A walking exoskeleton carries its battery and electronics behind a flat back plate. This part encloses them; 25 are needed a year, for dry indoor use.

Datum: heights from the hip axis, X from the back's middle to the wearer's left, depth rearward from the plate.
- Battery 148 wide and 63 deep, with ears from height 112 to 236; boards above it to height 340, which need air.
- M4 threads in the plate at X ±50, height 100.5, and X ±45, height 353.5.
- Two 6.5 mm cables leave each side at height 256, depths 24 and 46. Their plugs and M12 glands are already on.
- On the rear: stop button (16 mm hole, head 30 across and 27 high) at X 44, height 312; at height 260 a 19 x 12.7 rocker, a 12 mm button and a 16 mm socket at X -32, 0 and 32.
- A chair's back must not press the stop button.
- A 3 mm T-handle key, 100 long, hangs outside.
- Room: heights 92 to 370, X ±95, but above height 360 only X ±67, between the carrying handles' ends.

Vents, guard, key eyes and cable slots would make a costly mould for 25 boxes a year, so I print the case in PA12 powder as one piece. It is 160 x 238 x 72 mm with 2.5 mm walls. That leaves 3.5 mm on each side of the battery and 6.5 mm behind it.

The cables cannot be threaded through round holes with their plugs on. Each side therefore has a 7 mm slot from the open edge to the two gland holes, and the cables are laid in.

Two cheeks flank the stop button, 42 mm apart inside and 29 mm high, so they stand 2 mm above its head. Fingers need a 26 mm gap above and below, but if the gaps ran to the cheeks' tops, an upright bar of a chair's back that is narrower than 26 mm would pass through both and press the button. Each gap therefore ends 5 mm below the tops, where a band joins the cheeks. Such a bar rests on the two bands, 2 mm clear of the head, and windows 26 mm wide and 18 mm high are left for the fingers.

Ten rows of 2.5 mm slots, low and high in the rear wall, let warm air rise through. Four ears 3.8 mm thick take the M4 screws. On top, two eyes with 4 mm holes carry the key, and a pocket between them holds a 4 x 2 mm magnet that keeps it there.

The model, in CadQuery:

```python
"""Back case. Z = 0 lies on the back plate and Z points forward, so a depth of 24 is Z = -24; Y = 0 at the hip axis, and Y points up."""

import math
import cadquery as cq

FLAG_D = 4
FLAG_H = 2
WIND_KEY = (3, 100, 60)
GUIDE_D = 7
CASE, CASE_Y, CASE_WALL, CASE_R = (160, 238, 72), 227, 2.5, 10
CASE_EARS, GLAND_Y, GLAND_DEPTHS = ((50, 100.5), (45, 353.5)), 256, (24, 46)
STOP_AT, SWITCH_AT, START_AT, CHARGE_AT = (44, 312), (-32, 260), (0, 260), (32, 260)
KEY_AT, KEY_EYES = (45, CASE_Y + CASE[1] / 2 + 2.5, -45), 33  # the winding key lies in two eyes on top of the case, and a magnet keeps it there
STOP_GUARD = (42, 48, 29, 26, 5)  # two cheeks, joined by a band at their tops, that keep a chair's back off the stop button: inside, outside, height, gap, band
EAR = 3.8
CLEAR = {3: 3.4, 4: 4.5, 5: 5.5, 6: 6.6, 8: 9}
SIDES = (-1, 1)


def mirrored(spots):
    return [(s * x, y) for x, y in spots for s in SIDES]


def tub(width, height, depth, corner_r, edge_r):
    """A block from Z = 0 down to the depth, with round corners and a round edge at its far end."""
    return (
        cq.Workplane("XY", origin=(0, CASE_Y, -depth))
        .rect(width, height)
        .extrude(depth)
        .edges("|Z")
        .fillet(corner_r)
        .faces("<Z")
        .edges()
        .fillet(edge_r)
    )


wide, high, deep = CASE
room = tub(wide - 2 * CASE_WALL, high - 2 * CASE_WALL, deep - CASE_WALL, CASE_R - CASE_WALL, 7 - CASE_WALL)
case = tub(wide, high, deep, CASE_R, 7)

for x, y in mirrored(CASE_EARS):
    end = y + math.copysign(7, y - CASE_Y)
    ear = (
        cq.Workplane("XY", origin=(x, (end + CASE_Y) / 2, 0))
        .rect(16, abs(end - CASE_Y))
        .extrude(-EAR)
        .edges("|Z")
        .fillet(6)
    )
    case = case.union(ear)

_, key_y, key_z = KEY_AT
key_foot = CASE_Y + high / 2 - CASE_WALL
for x, reach in ((-KEY_EYES, 4), (KEY_EYES, 4), (0, -WIND_KEY[0] / 2)):
    top = key_y + reach
    eye = (
        cq.Workplane("XY")
        .box(10, top - key_foot, 9)
        .edges("|X")
        .fillet(1)
        .translate((x, (key_foot + top) / 2, key_z))
    )
    case = case.union(eye)
for s in SIDES:
    case = case.cut(
        cq.Workplane("YZ", origin=(s * KEY_EYES - 5, key_y, key_z)).circle((WIND_KEY[0] + 1) / 2).extrude(10)
    )
case = case.cut(
    cq.Workplane("XZ", origin=(0, key_y - WIND_KEY[0] / 2, key_z)).circle((FLAG_D + 0.2) / 2).extrude(FLAG_H)
)

case = case.cut(room)
case = case.cut(cq.Workplane("XY").pushPoints(mirrored(CASE_EARS)).circle(CLEAR[4] / 2).extrude(-EAR))

# M12 glands
case = case.cut(
    cq.Workplane("YZ")
    .pushPoints([(GLAND_Y, -z) for z in GLAND_DEPTHS])
    .circle(12.3 / 2)
    .extrude(wide / 2, both=True)
)
# The cables come with their plugs and glands on, and are laid in through this slot
case = case.cut(
    cq.Workplane("XY", origin=(0, GLAND_Y, -GLAND_DEPTHS[1])).rect(wide, GUIDE_D).extrude(GLAND_DEPTHS[1])
)

inside, outside, guard, gap, band = STOP_GUARD
case = case.union(
    cq.Workplane("XY", origin=(*STOP_AT, -deep)).circle(outside / 2).circle(inside / 2).extrude(-guard)
)
case = case.cut(
    cq.Workplane("XY", origin=(*STOP_AT, -deep - guard + band)).rect(gap, 2 * outside).extrude(guard - band - 6)
)  # windows for the fingers

back = cq.Workplane("XY", origin=(0, 0, -deep))
case = case.cut(back.pushPoints([START_AT]).circle(12.3 / 2).extrude(CASE_WALL))  # 12 mm start button
case = case.cut(
    back.pushPoints([STOP_AT, CHARGE_AT]).circle(16.3 / 2).extrude(CASE_WALL)
)  # 16 mm stop button and GX16 socket
case = case.cut(back.pushPoints([SWITCH_AT]).rect(2 * 9.6, 2 * 6.45).extrude(CASE_WALL))

# vents
case = case.cut(back.pushPoints([(0, y) for y in range(120, 140, 6)]).slot2D(120 + 2.5, 2.5).extrude(CASE_WALL))
case = case.cut(back.pushPoints([(-30, y) for y in range(300, 332, 6)]).slot2D(60 + 2.5, 2.5).extrude(CASE_WALL))

result = case
```
